For the final balance of a drone's rotor we want a small piece that can be changed without disturbing anything else. It lies on top of a ballast weight, 72 mm from the rotor's axis, and should add 3 to 4 g.

Datum is the weight's upper face, a flat 21.2 mm across. An M4 button screw, 20 mm long with a 7.6 mm head, passes through this piece and then through 7.5 mm of ballast into the rotor arm. At least 8 mm of thread must stay in the arm, which is 11 mm thick; its threaded hole goes right through and is closed below by a blade's fork. The rotor reaches 4,500 rpm, outdoors. Whoever balances the rotor should see at once which piece to change. Quantity: 200 a year.

The screw sets the thickness: 20 - 7.5 - 8 leaves 4.5 mm at most. At 4 mm thick, 8.5 mm of thread stays in the arm. The flat seat sets the diameter, and 21 mm lies fully on it. With a 4.5 mm hole for the screw, that makes 3.5 g in 6061 aluminium, inside the range asked for.

A lighter or heavier rotor is corrected by facing this disc thinner or fitting another, with only one screw to undo. Leave the disc at least 2 mm thick: under 20 - 7.5 - 11 = 1.5 mm the screw meets the fork below the arm before it clamps, and disc and ballast stay loose. For less weight than that, turn the disc smaller in diameter. Red anodising marks it out. At full speed it pulls sideways with about 56 N, which the screw's clamping holds.

The disc is turned, drilled and parted off, then faced. Both rims have a 0.4 mm chamfer.

The part in build123d (millimetres):

```python
"""Trim disc."""

from build123d import *

CLEAR = {2.5: 2.9, 3: 3.4, 4: 4.5}  # ISO 273 clearance holes
EDGE = -0.4  # the usual chamfer of a turned corner
TRIM_DISC = (21, 4)


def half_section(*corners):
    """The sketch of a turned piece through corners (diameter, z, edge); a positive edge is a radius, a negative one a chamfer."""
    with BuildSketch(Plane.XZ) as sketch:
        Polygon(*[(d / 2, z) for d, z, *_ in corners], align=None)
        for d, z, edge in (corner for corner in corners if len(corner) == 3):
            vertex = sketch.vertices().sort_by_distance((d / 2, z, 0))[0]
            fillet(vertex, edge) if edge > 0 else chamfer(vertex, -edge)
    return sketch.sketch


def sleeve(bore, outer, length, edge=-0.2):
    with BuildPart() as part:
        revolve(half_section((bore, 0, edge), (outer, 0, edge), (outer, length, edge), (bore, length, edge)), Axis.Z)
    return part.part


result = sleeve(CLEAR[4], *TRIM_DISC, EDGE)
```
